Eight tube ends on each drone need closing: four on the landing skids and four on the rails that carry camera and battery. At 3,000 craft a year that is 24,000 caps, all alike.

The tube is 10 mm outside and 8 mm inside, in anodised aluminium, with a 0.5 mm chamfer on its outer edge. At most 10 mm of its length is free for the cap.

On the front of the rails the cap is also the stop that a sliding rubber grommet, 16 mm across, rests against. The skid ends touch grass and gravel.

It is fitted by hand, without tools or glue, and must come off again when a crew takes the rails apart.

Fitting by hand without glue calls for something that stretches, and 24,000 a year calls for a mould. TPE gives both, and it doesn't mind gravel.

The bore is 9.7 mm at its inner end, so it grips the 10 mm tube by 0.3 mm. It opens slightly towards the mouth and flares there to 10.5 mm, so the cap starts easily.

It covers 8 mm of the tube. An inner shoulder lands on the tube's end, inside the chamfer, so every cap sits at the same depth and the grommet's stop is where it should be. The 1.2 mm wall gives that grommet a rim of 12.4 mm to rest against.

The end is a 5.5 mm dome, which slides over grass. It is hollow inside, so that the rubber stays thin and cools evenly.

CAD program (build123d, mm):

```python
"""Tube cap. z = 0 is the shoulder that meets the tube's end; the bore grips by 0.3."""

from build123d import *

GEAR_TUBE_D = 10
CAP_L, CAP_WALL, CAP_DOME = 8, 1.2, 5.5


def outline(points, plane=Plane.XY):
    """A polygon whose corners (x, y) or (x, y, radius) are rounded."""
    area = sum(a[0] * b[1] - a[1] * b[0] for a, b in zip(points, points[1:] + points[:1]))
    with BuildSketch(plane) as shape:
        Polygon(*[p[:2] for p in (points if area > 0 else points[::-1])], align=None)
        for x, y, radius in (p for p in points if len(p) == 3 and p[2]):
            fillet(shape.vertices().sort_by_distance((x, y, 0))[0], radius)
    return shape.sketch


def half_section(points):
    """The half section (radius, z) of a round piece."""
    return outline(points, Plane.XZ)


bore, outside = GEAR_TUBE_D / 2 - 0.15, GEAR_TUBE_D / 2 + CAP_WALL
with BuildPart() as cap:
    revolve(half_section([(0, CAP_DOME - 1.5), (bore - 0.8, CAP_DOME - 1.5, 3.7), (bore - 0.7, 0), (bore, 0), (bore + 0.07, 0.5 - CAP_L), (bore + 0.4, -CAP_L),
                          (outside, -CAP_L), (outside - 0.25, CAP_DOME, CAP_DOME), (0, CAP_DOME)]), Axis.Z)

result = cap.part
```
